This part closes the battery opening in the rear wall of an outdoor robot. Positions are from the middle of the opening, sideways and up.

- The opening is 140 mm wide and 123 mm high.
- The wall has six M6 threads, at ±84 mm sideways and at −54, 0 and +54 mm in height.
- A foam gasket lies between part and wall. Steel washers in it set the gap to 1.6 mm.
- A foam pad glued to the inside presses the 14 kg battery forward. A jolt of 1 g can throw the battery back against it.
- Two knobs of 25 mm diameter stand on the wall at ±117 mm, 78 mm up, and must stay free for fingers.
- The hull's underside is 76 mm below the middle.
- Lorry spray hits it directly.
- 60 a year, each removed only when a battery is changed.

A jolt of 1 g puts 14 × 9.81 = 137 N on the lower half of the plate, where the pad sits. If that half alone carried it, midway between the two columns of screws, 168 mm apart, the bending stress would be about 53 MPa in 3 mm aluminium, so a flat plate is enough and needs no folded edge. It is laser cut and powder coated.

The plate is 190 × 144 mm with 10 mm corners. It overlaps the opening by 25 mm at the sides, where the screws stand, and by 10.5 mm above and below, which leaves the gasket a closed frame. Its side edges stay 9.5 mm from the knobs, and its lower edge ends 4 mm above the hull's underside.

The six holes are 6.6 mm, so M6 screws find their threads without force. Three screws a side keep the foam evenly squeezed at mid-height as well as at the corners.

The model, in CadQuery:

```python
"""Battery hatch. x is sideways, to the robot's left, and y is the height above the ground: the middle of the opening is at (0, 186). z = 0 is the outer face."""

import cadquery as cq

SIDES = (-1, 1)  # right, left
CLEAR = {3: 3.4, 4: 4.5, 5: 5.5, 6: 6.6, 8: 9, 10: 11}  # clearance holes
BATTERY = (600, 134, 120)
BATTERY_Z = 126
BAY_Z = BATTERY_Z + BATTERY[2] / 2
BAY_HATCH = (190, 144)
BAY_HATCH_T = 3
BAY_SCREWS = [(side * 84, BAY_Z + 54 * k) for side in SIDES for k in (-1, 0, 1)]  # x, y

plate = (
    cq.Workplane("XY")
    .center(0, BAY_Z)
    .rect(*BAY_HATCH)
    .extrude(BAY_HATCH_T)
    .edges("|Z")
    .fillet(10)
)
holes = cq.Workplane("XY").pushPoints(BAY_SCREWS).circle(CLEAR[6] / 2).extrude(BAY_HATCH_T)

result = plate.cut(holes)
```
